In a camera gimbal, this block joins the roll motor's shaft to the cross tube that carries the camera. Measure forward from the front face of the roll bearings' housing, the one toward the camera, and up from the roll axis.

- Shaft: 8 mm, ends 22 mm forward, its end chamfered to 7 mm over 0.8 mm. A flat on its side, 3.3 mm from the axis, runs from 4 to 20 mm.
- Cross tube: 25 mm outside, running sideways, its axis 45 mm forward and 13 mm below. It has a 3 mm hole underneath, at the block's middle.
- Housing: a curved groove, 2.5 mm deep, limits roll through a 3 × 12 mm pin, 11.5 mm above the axis.
- A thin spring washer, 8.1 × 10.6 mm, must press on the near bearing's inner ring; 0.5 mm is left for it.
- Load: at most 1.5 kg, about 85 mm forward, at three times gravity.
- No play; 1,500 a year.

The load is 1.5 × 9.81 × 3 = 44 N, or 3.8 N m at the housing: a few MPa in any solid block. Accuracy between the two bores decides the design, so it is milled from 6061-T6 with the shaft's seat reamed.

The block is 16 mm wide. That leaves 4 mm beside the 8.02 mm shaft bore, enough thread for two M3 set screws that bear on the flat at 6.5 and 17.5 mm. The bore ends in a flat floor, on which the shaft's end stands.

Round the cross tube 3 mm of metal remains. The tube's bore is 25.05 mm for bonding, and a 3 mm dowel from below fixes its angle.

An 11 mm boss, 0.5 mm high, carries the spring washer and keeps the rest of the block off the bearing. A reamed hole 9 mm deep holds the stop pin.

The part in FreeCAD (millimetres):

```python
"""Yoke block. The origin lies on the roll axis; the front face of the bearings' housing is at y = 80, -y points forward and z up."""

from math import sin, tan
import FreeCAD as App
import Part
from FreeCAD import Vector

YOKE_AT = (-9, -25, 0)  # the middle of the camera's tilt axis, from which CROSS_TUBE is counted in (y, z)
ROLL_FACE = 101
ROLL_CARRIER_L = 21
ROLL_BACK = ROLL_FACE - ROLL_CARRIER_L
ROLL_SHAFT = 43
STOP_PIN_R, STOP_PIN_SEAT = 11.5, 2.98
ROLL_NOTCH = (2 - ROLL_SHAFT, 18 - ROLL_SHAFT)
CROSS_TUBE = (60, -13)
CROSS_D = 25
CROSS_SEAT = CROSS_D + 0.05
BLOCK_R = 15.5
FLOAT = 0.5  # the height of the fitted wave washer
X, Y, Z = Vector(1, 0, 0), Vector(0, 1, 0), Vector(0, 0, 1)


def outline(corners, x):
    """A face across X through corners (y, z) or (y, z, radius)."""
    points = [Vector(x, c[0], c[1]) for c in corners]
    ends = []
    for i, corner in enumerate(corners):
        here = points[i]
        back = (points[i - 1] - here).normalize()
        on = (points[(i + 1) % len(points)] - here).normalize()
        radius, half = corner[2] if corner[2:] else 0, back.getAngle(on) / 2
        middle = here + (back + on).normalize() * (radius / sin(half) - radius)
        ends.append((here + back * (radius / tan(half)), middle, here + on * (radius / tan(half))))
    edges = []
    for corner, a, b in zip(corners, ends, ends[1:] + ends[:1]):
        if corner[2:]:
            edges.append(Part.Arc(*a).toShape())
        edges.append(Part.LineSegment(a[2], b[0]).toShape())
    return Part.Face(Part.Wire(edges))


def lead_in(d, mouth, inward, size=0.3):
    """A 45 degree cone that widens the mouth of a bore."""
    return Part.makeCone(d / 2 + size, d / 2 - 0.2, size + 0.2, mouth, inward)


ROLL_SETS = [(ROLL_FACE + ROLL_NOTCH[0] + 2.5, 0), (ROLL_FACE + ROLL_NOTCH[1] - 2.5, 0)]
YOKE_TUBE = (CROSS_TUBE[0] + YOKE_AT[1], CROSS_TUBE[1])

face, floor, (y, z) = ROLL_BACK - 1, ROLL_FACE - ROLL_SHAFT, YOKE_TUBE

block = outline([(y - BLOCK_R, z - BLOCK_R, 15), (y + 9, z - BLOCK_R, 15), (face, -8, 4), (face, 15), (64, 15, 4), (y + 5, z + BLOCK_R, 6), (y - BLOCK_R, z + BLOCK_R, 15)], -8).extrude(X * 16)
block = block.fuse(Part.makeCylinder(11 / 2, ROLL_BACK - FLOAT - face, Vector(0, face, 0), Y))  # a wave washer on it preloads the two bearings
block = block.removeSplitter()

cuts = [
    Part.makeCylinder(CROSS_SEAT / 2, 16, Vector(-8, y, z), X),
    lead_in(CROSS_SEAT, Vector(-8, y, z), X),
    Part.makeCylinder(8.02 / 2, ROLL_BACK - floor - 0.5, Vector(0, floor + 0.5, 0), Y),
    Part.makeCylinder(7.8 / 2, 0.5, Vector(0, floor, 0), Y),  # the shaft stands on this floor
    lead_in(8.02, Vector(0, ROLL_BACK - FLOAT, 0), -Y),
    Part.makeCylinder(STOP_PIN_SEAT / 2, 9, Vector(0, face - 9, STOP_PIN_R), Y),
]
cuts += [Part.makeCylinder(3 / 2, 8, Vector(0, v, w), X) for v, w in ROLL_SETS]
cuts.append(Part.makeCylinder(STOP_PIN_SEAT / 2, BLOCK_R + 1, Vector(0, y, z - BLOCK_R - 1), Z))
for tool in cuts:
    block = block.cut(tool)

result = block.removeSplitter()
Part.show(result)
```
